A servo motor's encoder needs a closed, IP55 housing at the motor's rear, within the motor's 60 mm square and clear of the M5 mounting screws' path at the corners (70 mm circle). Behind the mounting face, the cover meets the rear bracket at 64.5 mm, over a 52.35 mm spigot that ends at 68.7 and carries an O-ring of 1.5 mm cord on a 50 mm root, in a groove from 65.5 to 67.5. The bracket has four M3 threads, 4.5 mm deep, at 30 mm radius, at 60° and each quarter turn on. Wires inside keep within 3.6 mm of the motor's upright middle plane, and reach 24 mm from the axis and back to 93.6. On top, at 72.5, a lead's plug (about 7 mm over its corners) must pass but its 7.6 mm crimp ring must not; an outlet block of 18 × 15 mm sits there from 66.5 to 81.5, on two M2 screws at 77.8, 6.8 either side. Make 60,000 a year.

A deep cup with ears and notches, at this volume, is a die casting; A380 fills its thin end, 2 mm thick. The outside leans by 1° and the core by 2°, which still leaves the wires free at the floor.

The mouth is bored to 52.4 mm, so the O-ring is squeezed from 1.5 to 1.2 mm, a fifth. It opens to 53.4 mm at the edge, to lead the ring in.

M3 × 30 screws bear at 90, in four open notches, and reach through the ears into the bracket's full thread. Cores of 5 mm, 15 deep, shorten the drilling.

The drafted top is milled level at 29.4 mm from the axis for the outlet block. The lead's hole is 7.4 mm, between plug and crimp ring. The M2 holes lie outside the outlet's seal, so they must stay blind. The wall alone would leave about 0.1 mm under the drill point; a rib inside makes it 1.3 mm. The two ribs stand beside the wires, at least 4.1 mm from the middle plane.

The model, in CadQuery:

```python
"""Encoder cover. Z runs rearward from the motor's mounting face, with Y up; angles are counted from X toward Y."""

import math
import cadquery as cq

FLANGE = 60
AXIS_HEIGHT = FLANGE / 2
RELIEF = 19  # from the axis to the walls of the corner reliefs
RELIEF_R = 5
EAR_R = 2.5
COVER_Z = 64.5
END_Z = 96.5
PORT_R = 30  # circle of the cover screws, and of the tie screws, which clamp the motor together and end under the other four ears
TIE_ANGLE = 30
COVER_SCREW_ANGLE = 60
STOCK = 0.4  # on machined faces
CORE_DRAFT = 3.5
CAST_R = 0.8
THREADS = {2: (0.4, 1.6, 2.4), 2.5: (0.45, 2.05, 2.9), 3: (0.5, 2.5, 3.4)}
DRILL_POINT = 118
COVER_SEAT_D = 52.4  # squeezes the O-ring by a fifth
COVER_DRAFT = 1
COVER_CORE_DRAFT = 2
COVER_END_T = 2
COVER_EDGE_R = 0.8
COVER_SEAT_Z = 69
EAR_CORE = (5, 15)  # diameter, depth
NOTCH_Z = 90
NOTCH_R = 3.3
ENCODER_CABLE_Z = 72.5
ENCODER_CABLE_HOLE = 7.4  # lets the board's plug through, but not the crimp ring
ENCODER_BLOCK = (18, 15, 9)
ENCODER_BLOCK_R = 1.8
ENCODER_SEAT_PLAY = 0.6  # clears what is left of the block's gate
ENCODER_BLOCK_SHIFT = 1.5  # its middle lies behind the cable
ENCODER_SEAT_Y = 29.4  # levelled in the cover's drafted top
ENCODER_SCREWS = ((-6.8, 5.3), (6.8, 5.3))
ENCODER_THREAD = (3.5, 4.2)  # blind, since these holes lie outside the gasket
COVER_RIB = (4, 23.4)  # under each of them: width, distance from the axis


def polar(radius, angle):
    return radius * math.cos(math.radians(angle)), radius * math.sin(math.radians(angle))


def slope(angle):
    return math.tan(math.radians(angle))


TIE_SCREWS = [polar(PORT_R, TIE_ANGLE + 90 * k) for k in range(4)]
COVER_SCREWS = [polar(PORT_R, COVER_SCREW_ANGLE + 90 * k) for k in range(4)]


def top_face(station, height=AXIS_HEIGHT):
    """The seat of an outlet block: X across, Y rearward, Z up."""
    return cq.Plane(origin=(0, height, station), xDir=(-1, 0, 0), normal=(0, 1, 0))


ENCODER_SEAT = top_face(ENCODER_CABLE_Z, ENCODER_SEAT_Y)


def level(z):
    return cq.Workplane("XY", origin=(0, 0, z))


def turned(*points):
    """A round feature, from the corners (diameter, z) of half its section."""
    return (
        cq.Workplane("XZ")
        .polyline([(d / 2, z) for d, z in points])
        .close()
        .revolve(360, (0, 0, 0), (0, 1, 0))
    )


def body_outline():
    """The square with four relieved corners, which leave room for the mounting bolts."""
    relief = FLANGE - 2 * RELIEF
    return (
        cq.Sketch()
        .rect(FLANGE, FLANGE)
        .rarray(FLANGE, FLANGE, 2, 2)
        .rect(relief, relief, mode="s")
        .reset()
        .vertices(cq.selectors.BoxSelector((-RELIEF - 1, -RELIEF - 1, -1), (RELIEF + 1, RELIEF + 1, 1)))
        .fillet(RELIEF_R)
        .reset()
        .vertices(">X or <X or >Y or <Y")
        .fillet(EAR_R)
        .reset()
    )


def tapped_hole(thread, tapped, drilled):
    """A blind tapped hole that goes down from z = 0."""
    core = THREADS[thread][1]
    point = drilled + core / 2 / slope(DRILL_POINT / 2)
    return turned((0, 0), (thread, 0), (thread, -tapped), (core, -tapped), (core, -drilled), (0, -point))


def encoder_cover_casting():
    mouth, floor = COVER_Z - STOCK, END_Z - COVER_END_T
    bore, rib = COVER_SEAT_D - STOCK, ENCODER_CABLE_Z + ENCODER_SCREWS[0][1] - 2.5
    casting = (
        level(COVER_Z)
        .placeSketch(body_outline())
        .extrude(END_Z - COVER_Z, taper=COVER_DRAFT)
        .faces(">Z")
        .edges()
        .fillet(COVER_EDGE_R)
    )
    core = (
        turned((0, mouth), (bore, mouth), (bore - 2 * (floor - mouth) * slope(COVER_CORE_DRAFT), floor), (0, floor))
        .edges(">Z")
        .fillet(2 * CAST_R)
    )
    ribs = (
        level(rib)
        .pushPoints([(x, COVER_RIB[1] + COVER_RIB[0] / 2) for x, _ in ENCODER_SCREWS])
        .rect(COVER_RIB[0] - 2, COVER_RIB[0] - 2)
        .offset2D(1)
        .extrude(floor + 0.5 - rib, taper=-COVER_CORE_DRAFT)
    )
    ear_cores = (
        level(mouth)
        .pushPoints(TIE_SCREWS + COVER_SCREWS)
        .circle(EAR_CORE[0] / 2)
        .extrude(EAR_CORE[1], taper=COVER_CORE_DRAFT + 0.5)
    )
    casting = casting.cut(core).union(ribs).cut(ear_cores)
    # a pinwheel of four notches for the screw heads
    notch = (
        level(NOTCH_Z)
        .center(COVER_SCREWS[0][0] - NOTCH_R + 15 / 2, COVER_SCREWS[0][1] - NOTCH_R + 15 / 2)
        .rect(15 - 2 * NOTCH_R, 15 - 2 * NOTCH_R)
        .offset2D(NOTCH_R)
        .extrude(END_Z - NOTCH_Z, taper=-CORE_DRAFT)
    )
    for k in range(4):
        casting = casting.cut(notch.rotate((0, 0, 0), (0, 0, 1), 90 * k))
    return casting


COVER_SEAT = [(COVER_SEAT_D + 1, COVER_Z), (COVER_SEAT_D, COVER_Z + 0.9), (COVER_SEAT_D, COVER_SEAT_Z), (COVER_SEAT_D - 2, COVER_SEAT_Z + 0.4)]

seat = turned((0, COVER_Z), *COVER_SEAT, (0, COVER_SEAT[-1][1]))
screw_holes = cq.Workplane("XY").pushPoints(COVER_SCREWS).circle(THREADS[3][2] / 2).extrude(END_Z)
block_seat = (
    cq.Workplane(ENCODER_SEAT)
    .center(0, ENCODER_BLOCK_SHIFT)
    .rect(ENCODER_BLOCK[0] - 2 * ENCODER_BLOCK_R, ENCODER_BLOCK[1] - 2 * ENCODER_BLOCK_R)
    .offset2D(ENCODER_BLOCK_R + ENCODER_SEAT_PLAY)
    .extrude(1)
)
cable_hole = cq.Workplane(ENCODER_SEAT).circle(ENCODER_CABLE_HOLE / 2).extrude(-AXIS_HEIGHT / 2)

cover = encoder_cover_casting().cut(seat).cut(screw_holes).cut(block_seat).cut(cable_hole)
block_thread = tapped_hole(2, *ENCODER_THREAD).val()
for x, y in ENCODER_SCREWS:
    place = cq.Location(ENCODER_SEAT) * cq.Location((x, y, 0))
    cover = cover.cut(cq.Workplane(obj=block_thread.moved(place)))

result = cover
```
